A toothed belt turns a roller brush at the outer side of a cleaning robot, where hands and clothing can reach it. This part shuts it in.

Datum: the outer face of the plate behind the belt, and the brush axis; x runs to the motor shaft.
- Pulleys 51 across at x 0 and 192.5, standing out to 30.
- Belt 15 wide, 12.5 to 27.5 out, 25 from each axis.
- The plate's edge runs 43 mm round both axes.
- Two posts, M5, 8 across flats, end 30 out at x 58 and 136.
- Nothing, fixings included, beyond 36.5 out: the machine's width limit.
- The glass can come within 66 mm of the brush axis; keep 15 clear.
- Opened only with a tool. No gap for a finger.
- Sun to 60 °C, water, knocks.
- 120 a year, and 120 more that are clear, so that the pulleys can be seen.

White and clear versions of one shape suit vacuum forming: a single plug tool, two kinds of PETG sheet, and 240 pieces a year to share it. Plain PETG yellows and turns brittle in the sun, and a knock could then break the guard open: both sheets are of a UV-stabilised outdoor grade. The walls lean 4 degrees to release, and the outer edge is rounded 8 mm so that the sheet does not thin too far. It still thins: the formed surface is about 1.9 times the area that it covers, so 2 mm sheet would average near 1 mm. Its side walls would come out at 1 mm at best, with an eighth of the stiffness, and a knock or a hand could press them into the belt. So the sheet is 3 mm. The face touches the plug first and stays near 3; the side walls, which are drawn at 3, come out at 1.5 mm at best, and only if the sheet is clamped some 40 mm outside the rim to feed them. They are then half as thick again as from 2 mm sheet, and over three times as stiff.

That alone does not keep the walls off the belt. At 1.5 mm, in PETG of 2000 N/mm2, their plate stiffness is about 670 N mm. If the rim were free, a push of 100 N on it would bend the wall by 0.168 x 100 x 32² / 670 = 26 mm, and bring it close to the belt. So the rim laps over the plate's edge, which stops it after 1 mm. Pushed halfway up, the wall then gives 0.017 x 100 x 35² / 670 = 3 mm, and the belt is 17 mm away. The walls of the first one formed must be measured and pressed by hand at the rim.

The face stands 36 mm out and clears the pulleys by 3. That leaves only 0.5 mm to the width limit, and an M5 button head is 2.75 high. So I sink the face 3 mm round each post. The dimple's floor rests on the post at 30, the head ends at 35.75, just below the face, and the face protects it. The dimples lie between the two runs of the belt, where there is room.

The rim follows the plate's 43 mm edge with 1 mm of play all round, too narrow for a finger, and laps 2 mm over it. The plate is 3 mm thick, so the rim touches nothing behind it and the posts still set the height. At the lowest brush setting the guard is 19 mm above the glass.

The part in CadQuery (millimetres):

```python
"""Belt guard."""

import math
import cadquery as cq

CLEAR = {3: 3.2, 4: 4.5, 5: 5.5, 6: 6.6, 8: 8.4}
PULLEY_TEETH = 30
BRUSH_BELT_TEETH = 107
BRUSH_BELT_PITCH = 5
DRIVE_SPAN = (BRUSH_BELT_TEETH - PULLEY_TEETH) * BRUSH_BELT_PITCH / 2
GUARD_R = 43
GUARD_H = 36
GUARD_T = 3  # UV-stabilised PETG sheet; the side walls thin to half of this as they are formed
GUARD_PLAY, GUARD_LAP = 1, 2  # the rim laps over the plate's edge, which holds it off the belt
GUARD_POSTS = (58, 136)
DIMPLE_D, DIMPLE_DEPTH, DIMPLE_ANGLE, DIMPLE_BLEND = 14, 3, 30, 4  # dimples keep the guards' screw heads within the robot's width
GUARD_SEAT = GUARD_H - DIMPLE_DEPTH


def guard_form(inset, below=0):
    """The guard's drafted body, inset from its outside."""
    draft = 4
    r, high = GUARD_R + GUARD_PLAY + GUARD_T - inset, GUARD_H - inset
    foot = r + below * math.tan(math.radians(draft))
    seat = DIMPLE_D / 2 + inset * math.tan(math.radians(DIMPLE_ANGLE / 2))
    dimple = cq.Solid.makeCone(seat, seat + DIMPLE_DEPTH / math.tan(math.radians(DIMPLE_ANGLE)), DIMPLE_DEPTH)
    dimples = (
        cq.Workplane("XY", origin=(0, 0, high - DIMPLE_DEPTH))
        .pushPoints([(x, 0) for x in GUARD_POSTS])
        .eachpoint(lambda loc: dimple.moved(loc), True)
    )
    return (
        cq.Workplane("XY", origin=(DRIVE_SPAN / 2, 0, -below))
        .slot2D(DRIVE_SPAN + 2 * foot, 2 * foot)
        .extrude(high + below, taper=draft)
        .faces(">Z")
        .edges()
        .fillet(8 - inset)
        .cut(dimples)
        .edges("%CIRCLE")
        .filter(lambda e: 1 < e.Center().x < DRIVE_SPAN - 1)
        .fillet(DIMPLE_BLEND)
    )


outside, room = guard_form(0, GUARD_LAP), guard_form(GUARD_T, GUARD_LAP + 1)
holes = (
    cq.Workplane("XY", origin=(0, 0, GUARD_SEAT))
    .pushPoints([(x, 0) for x in GUARD_POSTS])
    .circle(CLEAR[5] / 2)
    .extrude(6, both=True)
)
guard = outside.cut(room).cut(holes)

result = guard
```
